This is the cylinder body of a small air gripper, and also the bar that its clamps hold. We need 1,500 a year. Distances are from the rear end face.

- Rear cap and head seat on the two end faces, 76 mm apart.
- Each has a 9 mm spigot: a 17.16 mm register 2 mm long, a 1.5 mm gland of 15.6 mm diameter with a 15.5 x 1 O-ring, then an M17 x 0.75 thread.
- A 15.7 mm piston with a 16 mm U-cup runs inside. The seal's lip rests at 14 mm and moves 16.7 mm forward.
- The piston enters from the rear, through the thread; the free lip measures 16.3 mm.
- Clamps bored 20 H8 slide along the outside and are tightened anywhere on it.
- Air to 8 bar, 5 to 60 °C. Low mass matters.

Precision-drawn 6061 cylinder tube comes with a bore smooth enough for the U-cup, so I leave the 16 mm bore as drawn and turn only the outside and the ends. The outside is 19.96 mm, to slide in a 20 H8 clamp. Pressure hardly matters: 0.8 x 8 / 1.98 = 3.2 MPa in the plain wall. Threads and clamps need the thickness.

Each end opens with a plain 17.2 mm mouth, 4 mm deep. It centres the spigot and squeezes the 1 mm O-ring into a 0.8 mm gap. The thread follows to 10 mm, a little deeper than the spigot reaches. Its crests are opened to 16.4 mm so that the 16.3 mm seal lip passes without being cut. A 1 mm cone of about 11° then eases the lip down to the bore and ends at 12.5 mm, behind the lip's resting place. Both ends are the same, so the tube can't be fitted backwards. Anodising protects the outside where clamps slide.

The part in CadQuery (millimetres):

```python
"""Tube."""

import cadquery as cq

CLAMP_BORE = 20  # 20 H8, the standard size of end-of-arm clamps
EDGE = 0.3  # broken edges and lead-ins
SEAM = 0.15  # edges where tube and head meet
TUBE_D = CLAMP_BORE - 0.04
TUBE_L = 76
BORE = 16  # precision-drawn cylinder tube, H9 and Ra 0.4 inside
END_THREAD = 17
END_CORE = 16.4  # class 7H: the crests clear the piston seal's free lip
END_THREAD_DEPTH, END_CORE_DEPTH = 10, 11.5
BORE_LEAD_IN = 1  # a cone of 11 degrees that lets the piston seal in
MOUTH_D, MOUTH_L = 17.2, 4  # centres cap and head, and the end seals press on it

r, mouth, thread, core = TUBE_D / 2, MOUTH_D / 2, END_THREAD / 2, END_CORE / 2
end = [(SEAM, r), (0, r - SEAM), (0, mouth + EDGE), (2 * EDGE, mouth), (MOUTH_L, mouth), (MOUTH_L + mouth - thread, thread),
       (END_THREAD_DEPTH, thread), (END_THREAD_DEPTH, core), (END_CORE_DEPTH, core), (END_CORE_DEPTH + BORE_LEAD_IN, BORE / 2)]
tube = (
    cq.Workplane("XY")
    .polyline(end + [(TUBE_L - x, y) for x, y in reversed(end)])
    .close()
    .revolve(360, (0, 0, 0), (1, 0, 0))
)

result = tube
```
